Inside an RF matching box, a small board measures the power line while a coil and capacitors beside it radiate at 13.56 MHz. A wall is needed between them, or the readings are false.

Datum: the box's floor, at the middle of its length, in the plane of the wall's face toward the capacitors.

- Box inside: 158 mm long, 92 mm from floor to lid. The right wall stands 44 mm from the datum plane.
- Left: a capacitor's end plates come within 2 mm of the plane.
- Right: the board's edge is 6 mm from the plane and its underside 8 mm up. Two of its 4.2 mm standoffs rise 12 mm from the plane, at −32 and +50 mm along.
- Floor: M3 threads 13 mm from the plane, at −59 and +65 mm along.
- An RF lead crosses at −43 mm along, 20 mm up.
- Needed: 120 a year.

The wall must fill the box's section and connect to its floor. An L of 2 mm 5052-H32, laser-cut and bent once, does both. At 13.56 MHz current runs only about 0.03 mm deep in this alloy, so thickness is no matter of screening; 2 mm makes a wall that stands by itself.

The upright is 91.5 high and 157 long. That leaves 0.5 under the lid and at each end, so it drops in and the lid still closes on the box. Near the floor it is 4 shorter, which clears the box's bent corners.

The foot is 20 wide and points to the board's side, since the capacitor leaves only 2 on the other. It lies 6 below the board. Two holes of 6 clear the standoffs, and the screw holes lie beyond the board's ends.

A hole of 14 lets the RF lead through with air round it. It is the only hole in the upright.

The model, in build123d:

```python
"""Detector shield. Origin: on the box's floor, in the middle of its left face."""

from build123d import *

UP = (0, 0, 1)
REAR = (0, 1, 0)
RIGHT = (1, 0, 0)
ON_FACE, UNDER_FACE = (Align.CENTER, Align.CENTER, Align.MIN), (Align.CENTER, Align.CENTER, Align.MAX)
SIDES = (-1, 1)
CORNERS = [(a, b) for a in SIDES for b in SIDES]
CLEAR = {3: 3.4, 4: 4.5, 5: 5.5, 6: 6.6}
CASE = 500
PANEL_SET_BACK = 2
PANEL_OUT = CASE / 2 - PANEL_SET_BACK
RIM_PROUD = 8
RIM_Y = -PANEL_OUT - RIM_PROUD
CHAMBER_L = 214
CAP_Y = RIM_Y + CHAMBER_L
CAP_T = 18
CAP_OUT = CAP_Y + CAP_T
BOX_REAR = 138
BOX_UNDER = 118
BOX_TOP = 212
BOX_T = 2
BOX_Y = (CAP_OUT + BOX_REAR) / 2
BOX_FLOOR = BOX_UNDER + BOX_T
BOX_L = BOX_REAR - CAP_OUT
CAPACITOR_Y = 14
CAPACITOR_Z = 168
STATOR_DOWN = 28
SHIELD_X, SHIELD_LIP, SHIELD_PLAY, SHIELD_HOLE = -16, 20, 0.5, 14  # this wall parts the detector's cell from coil and capacitors
SHIELD_SCREWS = [(SHIELD_X + 13, y) for y in (-2, 122)]
DETECTOR_X = 8
DETECTOR_Y = 66
DETECTOR_HOLES = [(a * 12, b * 41) for a, b in CORNERS]
DETECTOR_POSTS = [(DETECTOR_X + x, DETECTOR_Y + y) for x, y in DETECTOR_HOLES]


def at(point, way=UP, across=None):
    """The place at point whose z axis points along way."""
    return Plane(origin=point, x_dir=across or (REAR if way[0] else RIGHT), z_dir=way).location


def folded(points, thick, plane, inside=None):
    """The section of a bent sheet about its middle line; the inside radius is one thickness unless it is given."""
    with BuildSketch(plane) as sketch:
        with BuildLine():
            FilletPolyline(*points, radius=(inside or thick) + thick / 2)
        trace(line_width=thick)
    return sketch.sketch


def drill(points, way, d, depth):
    """Holes in the part being built, entering at points along way."""
    with Locations(*[at(p, way) for p in points]):
        Cylinder(d / 2, depth, align=ON_FACE, mode=Mode.SUBTRACT)


def shield_line():
    half = BOX_T / 2
    return [(half, BOX_TOP - BOX_FLOOR - SHIELD_PLAY), (half, half), (SHIELD_LIP, half)]


(middle, high), corner = shield_line()[0], 2 * BOX_T
with BuildPart() as shield:
    extrude(folded(shield_line(), BOX_T, Plane.XZ), BOX_L / 2 - corner - SHIELD_PLAY, both=True)
    with Locations((middle, 0, high)):
        Box(BOX_T, BOX_L - corner - 2 * SHIELD_PLAY, high - corner - BOX_T, align=UNDER_FACE)
    drill([(x - SHIELD_X, y - BOX_Y, 0) for x, y in SHIELD_SCREWS], UP, CLEAR[3], BOX_T)
    drill([(x - SHIELD_X, y - BOX_Y, 0) for x, y in DETECTOR_POSTS[:2]], UP, 6, BOX_T)
    drill([(0, CAPACITOR_Y - BOX_Y, CAPACITOR_Z - STATOR_DOWN - BOX_FLOOR)], RIGHT, SHIELD_HOLE, BOX_T)  # the RF lead passes here

result = shield.part
```
